Both wings of a survey drone meet in this piece of fuselage. In mm from the centre plane (x), spinner's tip (y) and ground (z), it bridges an open bay from y 343 to 583, below z 180. The wings' roots stand at x ±84, tilted nose-up by 2°. A 20 mm carbon sleeve crosses at y 394.2, z 219.2, and carries up to 275 N upward in flight and 140 N downward in a landing at 3 g. An 8 mm pin from each wing enters 24 deep at y 495.1, z 213.3, with up to 115 N across it. Root sockets, with flanges 53 x 12.5, sit at y 445.2, z 217.6. Two 6 mm longerons run at x ±48, z 188. A power board hangs at z 203 from four screws, 62 x 110 apart, about y 466. An antenna stands on top at y 422, z 237. A latch keeper is screwed on for each wing at x ±74.5, y 360.4, z 226.1. A belly module closes the bay. Four M3 screws hold it to this piece from the sides, in pressed inserts 4 x 4; their heads bear at x ±72, y 378 and at x ±61, y 550, all at z 173. 120 a year, outdoors.

An arch with wing stubs, bosses and hanging posts has undercuts on every side, so it is sintered in PA12 and painted, with glue faces and bores masked. The skin is 1.2 mm.

The sleeve runs through in one length, so the wings' bending stays in carbon and the sleeve loads the nylon only with the wings' lift less their own weight. A 24 mm boss grips the sleeve at each root, and a 2 mm web ties it to the roof all the way across.

Each rear pin has a 13 mm boss and an 8.3 mm bore. A 45° countersink, 1.5 deep, leads the pin in while the wing is still moving. 115 N over the 8 x 19.5 mm between that and the pin's tapered end is only 0.7 MPa.

A 2 mm bulkhead with cable windows closes each end and gives the neighbouring sections a glue face. A sill along the bay's edge stiffens the open side, with blocks at three stations for each longeron. Four 7 mm posts hang from the roof for the board.

The part in build123d (millimetres):

```python
"""Centre section."""

import math
from bisect import bisect
from functools import cache
from build123d import *

HULL = [(33, 28, 182, 126, 2, 2), (100, 51.5, 207, 112, 2.2, 2.3), (170, 67, 223.5, 102, 2.4, 2.7), (250, 76, 233, 96.5, 2.6, 3),
        (340, 76.5, 236.5, 95.5, 2.8, 3.2), (430, 72, 236, 95.5, 3, 3.2), (520, 66, 228, 96, 3, 3.2), (610, 59, 217, 98.5, 2.8, 3),
        (720, 50, 201, 104, 2.6, 2.8), (840, 38.5, 182, 111, 2.4, 2.5), (960, 26.5, 163.5, 119.5, 2.2, 2.2), (1095, 12.5, 146.5, 129, 2, 2)]
BAY_FRONT = 343
BAY_REAR = 583
WALL = 1.2
BAY_TOP, BAY_CORNER = 180, 20
BAY_SCREW_Y, BAY_SCREW_Z = (378, 550), 173
ANTENNA_Y, ANTENNA_Z = 422, 237
LONGERON_X = 48
LONGERON_Z = 188
LONGERON_D = 6
BATTERY_PLUG = (22, 306, 207)
BOARD_Y = 466
BOARD_Z = 203
BOARD_HOLES = (62, 110)
WING_Y, WING_Z, INCIDENCE = 320, 214, 2
ROOT_X = 84
ROOT_CHORD = 238
WING_FOIL = ((0, 2.1, 4.4, 6.4, 8.1, 9.2, 9.5, 9, 7.3, 4.2, 0), (0, 1.4, 2.2, 2.6, 2.7, 2.6, 2.3, 1.85, 1.3, 0.7, 0), 0.9)
STUB = [(84, 0, 0, 0, 0), (76, 0.6, 0.6, 0, 0.4), (68, 3, 3, 0.1, 2), (60, 7.5, 8, 0.3, 5), (50, 14, 19, 0.6, 8), (40, 21, 33, 0.9, 10), (28, 27, 46, 1.1, 10), (12, 28, 50, 0.2, 10)]
SPAR_Y, SPAR_Z, PIN_Y, PIN_Z, PIN_D = 74, 7.8, 175, 5.4, 8
SLEEVE_D = 20
PIN_MOUTH = 1.5
PLUG_Y, PLUG_Z, PLUG_SCREWS, PLUG_FLANGE, PLUG_BODY, SOCKET_SEAT = 125, 8, 47, (53, 12.5), (41.3, 10.7), -7.2  # D-sub shell size B
LATCH_X, LATCH_Y, LATCH_W, LATCH_Z = (70, 126), 40, 27, 13.5  # the recess across the root's seam
KEEPER_SCREW_X = 74.5
PILOT, BIG_PILOT = 1.75, 2.3  # for 2.2 and 2.9 tapping screws
CUT, KEEP = Mode.SUBTRACT, Mode.INTERSECT
BASE, TOP = (Align.CENTER, Align.CENTER, Align.MIN), (Align.CENTER, Align.CENTER, Align.MAX)
SIDES = (1, -1)  # left, right


def sin(degrees):
    return math.sin(math.radians(degrees))


def cos(degrees):
    return math.cos(math.radians(degrees))


def faired(rows, at):
    """The row at `at` on natural cubic splines through the rows."""
    t = [r[0] for r in rows]
    h = [b - a for a, b in zip(t, t[1:])]
    k, out = min(max(bisect(t, at) - 1, 0), len(h) - 1), [at]
    for v in list(zip(*rows))[1:]:
        c, d, bend = [0], [0], [0] * len(t)
        for i in range(1, len(h)):
            pivot = 2 * (h[i - 1] + h[i]) - h[i - 1] * c[-1]
            c.append(h[i] / pivot)
            d.append((6 * ((v[i + 1] - v[i]) / h[i] - (v[i] - v[i - 1]) / h[i - 1]) - h[i - 1] * d[-1]) / pivot)
        for i in range(len(h) - 1, 0, -1):
            bend[i] = d[i] - c[i] * bend[i + 1]
        b = (at - t[k]) / h[k]
        out.append((1 - b) * v[k] + b * v[k + 1] + (((1 - b) ** 3 - 1 + b) * bend[k] + (b ** 3 - b) * bend[k + 1]) * h[k] ** 2 / 6)
    return out


def steps(a, b, count):
    return [a + (b - a) * k / count for k in range(count + 1)]


def even(rows, count, pace=1.0):
    """Rows at even steps along their outline, as a loft needs them; `pace` weighs the second column against the first."""
    run = [0]
    for a, b in zip(rows, rows[1:]):
        run.append(run[-1] + math.hypot(b[0] - a[0], pace * (b[1] - a[1])))
    return [faired([(s, *row) for s, row in zip(run, rows)], at)[1:] for at in steps(0, run[-1], count)]


def oval(place, half, top, bottom, above=2, below=2, mid=None, count=20):
    """A closed section; `place` lays (across, up) in space. Fullness 2 is an ellipse, 3 is boxy."""
    mid, points = (top + bottom) / 2 if mid is None else mid, []
    for angle in steps(-90, 270, count)[:-1]:
        n, high = (above, top - mid) if sin(angle) > 0 else (below, mid - bottom)
        r = (abs(cos(angle)) ** n + abs(sin(angle)) ** n) ** (-1 / n)
        points.append(Vector(*place(half * r * cos(angle), mid + high * r * sin(angle))))
    return Wire([Edge.make_spline(points, periodic=True, parameters=list(range(count + 1)))])


def hull_row(y, inset=0):
    row, ahead = faired(HULL, y), faired(HULL, y + 1)
    return [v + inward * inset * math.hypot(1, w - v) for v, w, inward in zip(row[1:], ahead[1:], (-1, -1, 1, 0, 0))]


def hull_x(y, z, inset=0):
    half, top, bottom, above, below = hull_row(y, inset)
    rise = (2 * z - top - bottom) / (top - bottom)
    n = above if rise > 0 else below
    return half * (1 - abs(rise) ** n) ** (1 / n)


@cache
def hull(y0, y1, inset=0):
    return Solid.make_loft([oval(lambda x, z: (x, y, z), *hull_row(y, inset)) for y in steps(y0, y1, max(round((y1 - y0) / 45), 2))])


def foil_point(foil, u, chord, inset=0, fat=1, grow=(0, 0)):
    """A point (along, up) of an aerofoil; u runs from -1 under the trailing edge round the nose to 1 above it."""
    upper, lower, tail = foil
    rows = [(k / 10, upper[k] if k > 0 else -lower[-k]) for k in range(-10, 11)]
    swell = lambda w: grow[w < 0] * math.copysign(math.sin(math.pi * abs(w) ** 1.2) ** 0.8 if abs(w) < 1 else 0, w)
    on = lambda w: Vector(chord * w * w, faired(rows, w)[1] * chord * fat / 100 + tail * w * abs(w) + swell(w))
    along = (on(u + 0.001) - on(u - 0.001)).normalized()
    point = on(u) + Vector(along.Y, -along.X) * inset
    return point.X, point.Y


def foil_wire(place, foil, nose, chord, inset=0, end=1, count=20, **shape):
    """An aerofoil section, cut off square at the share `end` of its chord."""
    spots = [foil_point(foil, u, chord, inset, **shape) for u in steps(-math.sqrt(end), math.sqrt(end), count)]
    points = [Vector(*place(nose + a, b)) for a, b in spots]
    return Wire([Edge.make_spline(points, parameters=list(range(count + 1))), Edge.make_line(points[-1], points[0])])


@cache
def stub(side, inset=0):
    wires = []
    for k, (x, ahead, behind, above, below) in enumerate(even(STUB, 9, 0)):
        x -= 2 * inset * (1 - k / 9)
        wires.append(foil_wire(lambda y, z: (side * x, y, z), WING_FOIL, -ahead, ROOT_CHORD + ahead + behind, inset, 0.88 if inset else 1,
                               fat=ROOT_CHORD / (ROOT_CHORD + ahead + behind), grow=(above, below)))
    return WING * Solid.make_loft(wires)


def block(x, y, z, mode=Mode.ADD):
    """A box between two values on each axis."""
    with Locations((sum(x) / 2, sum(y) / 2, sum(z) / 2)):
        Box(*(abs(b - a) for a, b in (x, y, z)), mode=mode)


def post(a, b, d, mode=Mode.ADD):
    """A round boss, or with CUT a bore, from a to b."""
    axis = Vector(b) - Vector(a)
    with Locations(Plane(a, z_dir=axis)):
        Cylinder(d / 2, axis.length, align=BASE, mode=mode)


def side_prism(points, radius, grow=0):
    """An outline seen from the side, run right through the fuselage."""
    with BuildPart() as prism:
        with BuildSketch(Plane.YZ) as outline:
            Polygon(*points, align=None)
            fillet(outline.vertices(), radius)
            if grow:
                offset(amount=grow)
        extrude(amount=120, both=True)
    return prism.part


def upright(outline, z0, z1):
    """A plan outline raised from z0 to z1."""
    return Part([Solid.extrude(face.moved(Pos(0, 0, z0)), (0, 0, z1 - z0)) for face in outline.faces()])


def aim(at, z, x=None):
    return Plane(at, x_dir=x, z_dir=z).location


def corners(size):
    return [(a * size[0] / 2, b * size[1] / 2) for a in SIDES for b in SIDES]


def bay_frame(side, y):
    """Under the head of a belly module's screw, z outward."""
    return aim((side * round(hull_x(y, BAY_SCREW_Z) - 2.5), y, BAY_SCREW_Z), (side, 0, 0), (0, 1, 0))


WING = Location((0, WING_Y, WING_Z), (-INCIDENCE, 0, 0))


@cache
def bay_prism(grow=0):
    return side_prism([(BAY_FRONT - 0.5, 0), (BAY_REAR + 0.5, 0), (BAY_REAR + 0.5, BAY_TOP), (BAY_FRONT - 0.5, BAY_TOP)], BAY_CORNER, grow)


def bulkhead(y, windows):
    """A web across the fuselage with windows (x, z, width, height) for air and cables."""
    with BuildPart() as web:
        with BuildSketch(Plane.XZ.offset(-y[0])):
            with Locations((0, 165)):
                Rectangle(200, 170)
            for x, z, width, height in windows:
                with Locations((x, z)):
                    RectangleRounded(width, height, 5, mode=CUT)
        extrude(amount=y[0] - y[1])
    return web.part


FRONT_WINDOWS = [(-13, 210, 30, 32), (BATTERY_PLUG[0], BATTERY_PLUG[2], 28, 12), (-58, 150, 20, 44), (58, 150, 20, 44), (0, 112, 22, 14), (0, 152, 60, 44)]
REAR_WINDOWS = [(0, 198, 60, 22), (0, 142, 80, 56)]


def latch_recess(grow=0):
    """The wing latch's recess in plan, in the left wing's frame."""
    with BuildSketch() as outline:
        with Locations(((LATCH_X[0] + LATCH_X[1]) / 2, LATCH_Y)):
            Rectangle(LATCH_X[1] - LATCH_X[0] + 2 * grow, LATCH_W + 2 * grow)
        inner, outer = outline.vertices().group_by(Axis.X)
        fillet(outer, 12 + grow)
        fillet(outline.vertices().group_by(Axis.X)[0], 3 + grow)
    return outline.sketch


def plug_window(x, size, mode=Mode.ADD):
    """Room for a root connector's flange or body, with 0.5 each way to set it by."""
    block(x, (PLUG_Y - size[0] / 2 - 0.5, PLUG_Y + size[0] / 2 + 0.5), (PLUG_Z - size[1] / 2 - 0.5, PLUG_Z + size[1] / 2 + 0.5), mode)


with BuildPart() as root:  # in the left wing's frame
    post((56, SPAR_Y, SPAR_Z), (ROOT_X, SPAR_Y, SPAR_Z), SLEEVE_D + 4)
    block((0, ROOT_X), (SPAR_Y - 1, SPAR_Y + 1), (SPAR_Z - 13, 40))
    post((58, PIN_Y, PIN_Z), (ROOT_X, PIN_Y, PIN_Z), PIN_D + 5)
    block((0, ROOT_X), (PIN_Y - 0.7, PIN_Y + 0.7), (PIN_Z - 4, 40))
    block((69, ROOT_X), (PLUG_Y - PLUG_FLANGE[0] / 2 - 2, PLUG_Y + PLUG_FLANGE[0] / 2 + 2), (PLUG_Z - 8.2, PLUG_Z + 16))
    add(upright(latch_recess(1.5), LATCH_Z - 1.5, 40))
    post((KEEPER_SCREW_X, LATCH_Y, LATCH_Z - 8), (KEEPER_SCREW_X, LATCH_Y, LATCH_Z), 6)
with BuildPart() as root_holes:
    post((-1, SPAR_Y, SPAR_Z), (ROOT_X + 1, SPAR_Y, SPAR_Z), SLEEVE_D + 0.2)
    post((56, PIN_Y, PIN_Z), (ROOT_X + 1, PIN_Y, PIN_Z), PIN_D + 0.3)
    with Locations(aim((ROOT_X - PIN_MOUTH, PIN_Y, PIN_Z), (1, 0, 0))):
        Cone(PIN_D / 2 + 0.15, PIN_D / 2 + 0.15 + 2 * PIN_MOUTH, 2 * PIN_MOUTH, align=BASE)
    post((14, PIN_Y - 1, PIN_Z + 3), (14, PIN_Y + 1, PIN_Z + 3), 9)
    plug_window((ROOT_X + SOCKET_SEAT, ROOT_X + 1), PLUG_FLANGE)
    plug_window((66, ROOT_X), PLUG_BODY)
    for end in SIDES:
        post((68, PLUG_Y + end * PLUG_SCREWS / 2, PLUG_Z), (77, PLUG_Y + end * PLUG_SCREWS / 2, PLUG_Z), PILOT)
    add(upright(latch_recess(), LATCH_Z, 40))
    post((KEEPER_SCREW_X, LATCH_Y, LATCH_Z - 9), (KEEPER_SCREW_X, LATCH_Y, LATCH_Z + 1), PILOT)
with BuildPart() as frames:
    add([WING * root.part, WING * root.part.mirror(Plane.YZ)])
    add(bulkhead((BAY_FRONT - 3, BAY_FRONT + 2), FRONT_WINDOWS))
    add(bulkhead((BAY_REAR - 2, BAY_REAR + 3), REAR_WINDOWS))
    post((0, ANTENNA_Y, ANTENNA_Z - 4), (0, ANTENNA_Y, ANTENNA_Z + 5), 20)
    for x, y in corners(BOARD_HOLES):
        post((x, BOARD_Y + y, BOARD_Z), (x, BOARD_Y + y, 245), 7)
    for side in SIDES:
        block((side * LONGERON_X, side * 90), (BAY_FRONT, BAY_REAR), (BAY_TOP - 2, BAY_TOP + 1.2))  # sill
        for y in (BAY_FRONT + 5, BOARD_Y, BAY_REAR - 5):
            block((side * (LONGERON_X - 5), side * (LONGERON_X + 5)), (y - 4, y + 4), (BAY_TOP - 2, LONGERON_Z + 5))
with BuildPart() as room:
    add(hull(BAY_FRONT - 1, BAY_REAR + 1, WALL))
    add([stub(side, WALL) for side in SIDES])
    add(frames, mode=CUT)
with BuildPart() as holes:
    add([WING * root_holes.part, WING * root_holes.part.mirror(Plane.YZ)])
    post((0, ANTENNA_Y, ANTENNA_Z - 6), (0, ANTENNA_Y, ANTENNA_Z + 1), 6.5)  # SMA
    for x, y in corners(BOARD_HOLES):
        post((x, BOARD_Y + y, BOARD_Z - 1), (x, BOARD_Y + y, BOARD_Z + 10), BIG_PILOT)
    for side in SIDES:
        post((side * LONGERON_X, BAY_FRONT - 1, LONGERON_Z), (side * LONGERON_X, BAY_REAR + 1, LONGERON_Z), LONGERON_D + 0.2)
with BuildPart() as p:
    add(hull(BAY_FRONT, BAY_REAR))
    add([stub(side) for side in SIDES])
    block((-100, 100), (BAY_FRONT, BAY_REAR), (BAY_TOP - 12, 300), KEEP)
    add(room, mode=CUT)
    add(bay_prism(), mode=CUT)
    post((0, ANTENNA_Y, ANTENNA_Z - 1.5), (0, ANTENNA_Y, ANTENNA_Z), 26.5)  # the antenna's flat
    with Locations(*[bay_frame(side, y) for side in SIDES for y in BAY_SCREW_Y]):  # lugs for the belly module
        with Locations((0, 0, -1.6)):
            Box(11, 2 * (BAY_TOP + 0.6 - BAY_SCREW_Z), 7, align=TOP)
        Cylinder(2, 10, align=TOP, mode=CUT)
    add(holes, mode=CUT)

result = p.part
```
